Two screws at the shoulder end of a robot's upper arm need a lid that service staff can take off without tools. 200 a year.

Measure y along the joint axis, outward negative. The arm's end is rounded, 46 mm in radius about that axis, and its skin crests at y = −100.5; the lid completes that skin.

The lid rests on a thin trim ring, which will be bonded to it. The ring's outer face crosses the axis at y = −89.8 and leans 19° toward the arm's tip. Beneath the ring is the arm's metal seat, crossing at y = −88.2 and leaning 20°. The seat has a 38 mm square opening, corner radius 8, centred 5.6 mm from the axis toward the tip, measured along the seat. Its edge is 2.5 mm thick and undercut by 1.5 mm behind. The ring leaves the middle of each side free and takes sideways loads. A notch in the seat, 10 mm wide and 1.2 mm deep, lets a fingernail in under the ring at the tip.

Only hands and light knocks touch it.

The lid has to snap on, come off again and match a curved skin. PA12 powder printing does this in one piece, without the slides that a mould would need for the hooks.

It is a dome with a 2.5 mm wall. Where the skin would run out to a feather edge on the ring, I leave a blunt 0.5 mm land, which won't chip.

Four hooks, 18 mm wide and 1.5 mm thick, reach through the opening, one on each side. Each barb stands 0.6 mm past the opening's edge. The shortest hook is about 8 mm long, so snapping in strains its root by roughly 1.5 × 1.5 × 0.6 / 8² = 2%. I expect PA12 to take that repeatedly; it needs a test. The barbs are sloped on the holding side too, so a firm pull lets them go. With 0.15 mm of play the hooks hold the lid down, and the ring locates it.

The model, in FreeCAD:

```python
"""Lower cap."""

import math
import FreeCAD as App
import Part
from FreeCAD import Vector

UPPER_ARM = 281
COVER_WALL = 2.5
ARM_ROWS = ((0, 46, 43.5, 2.3, 16), (28, 46, 43.5, 2.3, 16), (84, 40, 44, 2.45, 14), (140, 35.7, 45, 2.5, 14.5),
            (197, 35.5, 45, 2.5, 16), (253, 44.5, 43.5, 2.5, 16), (UPPER_ARM, 44.5, 43.5, 2.5, 16))
ARM_WIDEST = -57
ARM_BELLY_N = 2.5
RING_Y, RING_T_ON_AXIS, SEAT_TILT, CAP_TILT = -89.3, 2, 20, 19  # each ring is a wedge that crosses its axis here and leans toward the tip
WINDOW = 38
WINDOW_AT = 6
WINDOW_LIP = 2.5
HOOK_W, HOOK_T, HOOK_BARB, HOOK_PLAY, HOOK_RAMP = 18, 1.5, 0.6, 0.15, 0.7  # four clip each cap into its window, and let go by their ramps
LAND = 0.5  # the edges of rings and caps are blunt


def polar(r, angle):
    return r * math.cos(math.radians(angle)), r * math.sin(math.radians(angle))


def faired(rows, s):
    """The row at s, from 0 to 1, on the cubic B-spline that the rows control."""
    padded = [[2 * a - b for a, b in zip(*rows[:2])], *rows, [2 * b - a for a, b in zip(*rows[-2:])]]
    k = min(max(int(s * (len(rows) - 1)), 0), len(rows) - 2)
    t = s * (len(rows) - 1) - k
    weights = ((1 - t) ** 3, 3 * t**3 - 6 * t * t + 4, -3 * t**3 + 3 * t * t + 3 * t + 1, t**3)
    return [sum(w * v for w, v in zip(weights, column)) / 6 for column in zip(*padded[k:k + 4])]


def oval(turn, fullness):
    """A point of the unit superellipse: fullness 2 is a circle, 3 is squarer."""
    c, s = math.cos(turn), math.sin(turn)
    r = (abs(c) ** fullness + abs(s) ** fullness) ** (-1 / fullness)
    return c * r, s * r


def half_outline(points):
    """A smooth curve that leaves the middle plane x = 0 square to it, and comes back likewise."""
    n = len(points) - 1
    ways = [Vector(points[1].x * 1.01, 0, 0), Vector(-points[-2].x * 1.01, 0, 0)]
    poles = [points[0], points[0] + ways[0] / 3, *points[1:-1], points[-1] - ways[1] / 3, points[-1]]
    # settle the inner poles until the curve passes through every point, one knot apart
    for _ in range(50):
        for k in range(1, n):
            before = 1 / 4 if k == 1 else 1 / 6
            after = 1 / 4 if k == n - 1 else 1 / 6
            poles[k + 1] = (points[k] - poles[k] * before - poles[k + 2] * after) / (1 - before - after)
    curve = Part.BSplineCurve()
    curve.buildFromPolesMultsKnots(poles, [4] + [1] * (n - 1) + [4], [float(k) for k in range(n + 1)], False, 3)
    return curve.toShape()


def skinned(outlines, ends):
    """The solid inside a loft through half outlines, its mirror image, and the faces that close its ends."""
    side = Part.makeLoft([Part.Wire([edge]) for edge in outlines], False, False, False, 8).Faces[0]
    skin = Part.makeCompound([side, side.mirror(Vector(0, 0, 0), Vector(1, 0, 0)), *ends])
    skin.sewShape()
    return Part.makeSolid(skin.Shells[0])


def limb(sections):
    """A body lofted along z, with ends turned about y. Sections: z, half width, y of the widest line, and (height, fullness) toward -y and +y."""
    outlines = []
    for z, half, widest, *sides in sections:
        points = []
        for j in range(17):
            height, fullness = sides[j > 8]
            u, v = oval(j * math.pi / 16, fullness)
            points.append(Vector(v * half, widest - u * height, z))
        outlines.append(half_outline(points))
    ends = [outlines[k].revolve(Vector(0, 0, sections[k][0]), Vector(0, way, 0), 180).Faces[0] for k, way in ((0, 1), (-1, -1))]
    return skinned(outlines, ends)


def arm_body(wall=0):
    rows = [faired(ARM_ROWS, k / 12) for k in range(13)]
    return limb([(z, half - wall, ARM_WIDEST, (high - wall, n), (deep - wall, ARM_BELLY_N)) for z, half, high, n, deep in rows])


ARM_ENDS = ((0, -1), (UPPER_ARM, 1))  # each axis, and the way to its tip


def ring_face(end, tilt, beyond):
    z, tip = ARM_ENDS[end]
    along, out = polar(1, tilt)
    x_dir, z_dir = Vector(tip, 0, 0), Vector(0, -along, tip * out)
    return App.Placement(Vector(0, RING_Y, z) + z_dir * beyond, App.Rotation(x_dir, z_dir.cross(x_dir), z_dir, "ZXY"))


def seat_plane(end):
    """What a ring lies on, from the middle of its window; z points outward, y toward the arm's tip."""
    return ring_face(end, SEAT_TILT, -RING_T_ON_AXIS / 2) * App.Placement(Vector(0, WINDOW_AT, 0), App.Rotation())


def cap_plane(end):
    return ring_face(end, CAP_TILT, RING_T_ON_AXIS / 2)


def outside_of(plane):
    return Part.makeBox(140, 140, 50, Vector(-70, -70, 0)).transformed(plane.toMatrix())


end = 0

back, crest, tip = WINDOW / 2 - HOOK_PLAY, -WINDOW_LIP - HOOK_RAMP, -WINDOW_LIP - 3.2
section = [(back - HOOK_T, 20), (back, 20), (back, -WINDOW_LIP + HOOK_PLAY), (WINDOW / 2 + HOOK_BARB, crest), (WINDOW / 2 + HOOK_BARB, crest - 0.4),
           (back - 0.3, tip), (back - HOOK_T, tip)]
outline = Part.makePolygon([Vector(r, HOOK_W / 2, z) for r, z in section + section[:1]])
hook = Part.Face(outline).extrude(Vector(0, -HOOK_W, 0))

cap = arm_body().common(outside_of(cap_plane(end)))
rim = [f for f in cap.Faces if isinstance(f.Surface, Part.Plane)][0]
cap = cap.fuse(rim.extrude(cap_plane(end).Rotation.multVec(Vector(0, 0, -LAND))))
cap = cap.cut(arm_body(COVER_WALL))

hook_limit = arm_body(COVER_WALL / 2)
hooks = []
for k in range(4):
    place = seat_plane(end) * App.Placement(Vector(0, 0, 0), App.Rotation(Vector(0, 0, 1), 90 * k))
    hooks.append(hook.transformed(place.toMatrix()).common(hook_limit))

result = cap.fuse(hooks)
Part.show(result)
```
